Four needles are rinsed between samples by dipping into four narrow PTFE wells, which they feed from the bottom until they overflow. Design the body that holds the wells and catches the overflow. Datum: a point on the bay floor; x right, y back, z up.

- Wells: tubes 12.7 outside, 108 long, pressed in, at x ±9.5 and ±28.5, y -7. Their feet must stand at z 44, just under the needles' lowest point at 44.8.
- Overflow from one well must not enter another.
- Drain through a 16 mm floor hole at (0, 8) into an elbow with an M10 x 1 taper thread.
- Held from below by two M4 screws at (±32, 8).
- Racks end at y -35, the 4.8 mm plate under them lies on the bay floor and ends at y -22, a wall stands at y 73, and a moving foot passes at z 198.
- Organic solvents and water.
- 200 a year.

Polypropylene takes water, alcohols and acetonitrile well, and hydrocarbons or chlorinated solvents for a short time. At 200 a year a thick, deeply bored block isn't worth a mould, so it is sawn from PP bar and milled, and drilled from both ends.

The body is 84 x 36 x 164 mm. Its top is a basin 76 x 29 mm and 20 mm deep, with its floor at z 144. Four 12.6 mm holes go 100 mm down from there, so the pressed wells stand on their floors at z 44 and rise 8 mm above the basin. Overflow runs down to the basin's floor and away, not into the next well. The rim is another 12 mm higher.

The holes leave 6.4 mm between wells and 4.7 mm to the front face. The drain starts at 11 mm, continues at 9 mm, and ends in the M10 x 1 thread for the elbow. Two blind M4 threads, 12 mm deep, take the floor screws without opening a leak path.

The part in CadQuery (millimetres):

```python
"""Wash station. The wells stand 8 over the basin's floor, so what overflows from one runs to the drain and not into the next."""

import cadquery as cq

PITCH = {4: 0.7}
NEEDLE_PITCH = 19
COLUMNS = [(k - 1.5) * NEEDLE_PITCH for k in range(4)]
WASH_H = 164
WASH_SECTION = (84, 36, 4)
BASIN_DEPTH = 20
WELL_HOLE = 12.6
WELL_SEAT = 100
WASH_HOLES = [(-32, 8), (32, 8)]
WASH_WELLS, WASH_DRAIN = [(x, -7) for x in COLUMNS], (0, 8)


def rounded_block(width, depth, height, r):
    """A block standing on z = 0, with its upright edges rounded."""
    return cq.Workplane("XY").box(width, depth, height, centered=(True, True, False)).edges("|Z").fillet(r)


def tap(body, points, m, depth):
    """Blind threads, up from the underside; the core hole runs two pitches further."""
    return (
        body.copyWorkplane(cq.Workplane("XY"))
        .pushPoints(points)
        .circle(m / 2)
        .cutBlind(depth)
        .pushPoints(points)
        .circle(round(m - PITCH[m], 1) / 2)
        .cutBlind(depth + 2 * PITCH[m])
    )


basin, (width, depth, corner) = WASH_H - BASIN_DEPTH, WASH_SECTION
station = (
    rounded_block(width, depth, WASH_H, corner)
    .cut(rounded_block(76, 29, BASIN_DEPTH, 4).translate((0, 0, basin)))
    .copyWorkplane(cq.Workplane("XY", origin=(0, 0, basin)))
    .pushPoints(WASH_WELLS)
    .hole(WELL_HOLE, WELL_SEAT)
    .pushPoints([WASH_DRAIN])
    .cboreHole(9, 11, 80, basin)
    .copyWorkplane(cq.Workplane("XY"))
    .pushPoints([WASH_DRAIN])
    .circle(10 / 2)
    .cutBlind(10)  # M10 x 1
)
station = tap(station, WASH_HOLES, 4, 12)

result = station
```
